- It joins the sheet-metal head of a column scale to the top of its column.
- Datum: the column's axis and the head's bottom face. The column is a tube of 50.8 mm outside diameter that ends 40 mm above that face.
- The head's front panel has its inner face 26.4 mm in front of the axis; a removable cover closes the back, 32 mm behind the axis.
- The head's bottom sheet is cut out round the joint: a U 56.2 mm wide that reaches 27.6 mm behind the axis, with a 20 mm slot from there to the back edge. The edges of the U are welded to the part.
- A rod and hook move inside and above the tube, so its mouth must stay open.
- The joint carries about 200 N downwards, and pushes and knocks against the head from any side.
- The head's height and squareness are set in a jig before the joint is made permanent.
- 2,000 a year.

The head's sheet alone would hold the tube at one thin edge. A tall sleeve gives two weld lines, one above the other, which resist a push on the head as a pair of forces.

I make it a U instead of a full ring: its two straight sides run forward and butt on the front panel, where they are welded, and its round back wraps the column. It is laser cut from 2 mm DC01 sheet and rolled.

Inside it is 51.8 mm wide, 0.5 mm clear of the tube to left and right, which lets the jig square the head sideways before welding. Fore and aft the tube touches the U's back and has 1 mm clear to the front panel, so the jig must let the head shift back a little as it is squared that way. The back reaches 27.4 mm behind the axis, inside the cover. At 36 mm high it leaves 4 mm of tube standing above it, room for the upper weld.

The model, in OpenSCAD:

```openscad
// Socket.

$fn = 180;

COLUMN_D = 50.8;
HEAD_T = 2;
SOCKET_H = 36;  // welded in the head, and to the column at both its rims
SOCKET_PLAY = 0.5;
SOCKET_R = COLUMN_D / 2 + SOCKET_PLAY;
FACE_Y = -SOCKET_PLAY - SOCKET_R - HEAD_T;

// Straight from the front, then round the back of the column.
module u_shape(r, front) {
    polygon(concat(
        [[-r, front], [r, front]],
        [for (i = [0 : $fn / 2])
            let (a = i * 360 / $fn)
            [r * cos(a), r * sin(a) - SOCKET_PLAY]]
    ));
}

module socket() {
    linear_extrude(height = SOCKET_H)
        difference() {
            u_shape(SOCKET_R + HEAD_T, FACE_Y + HEAD_T);
            u_shape(SOCKET_R, FACE_Y);
        }
}

socket();
```
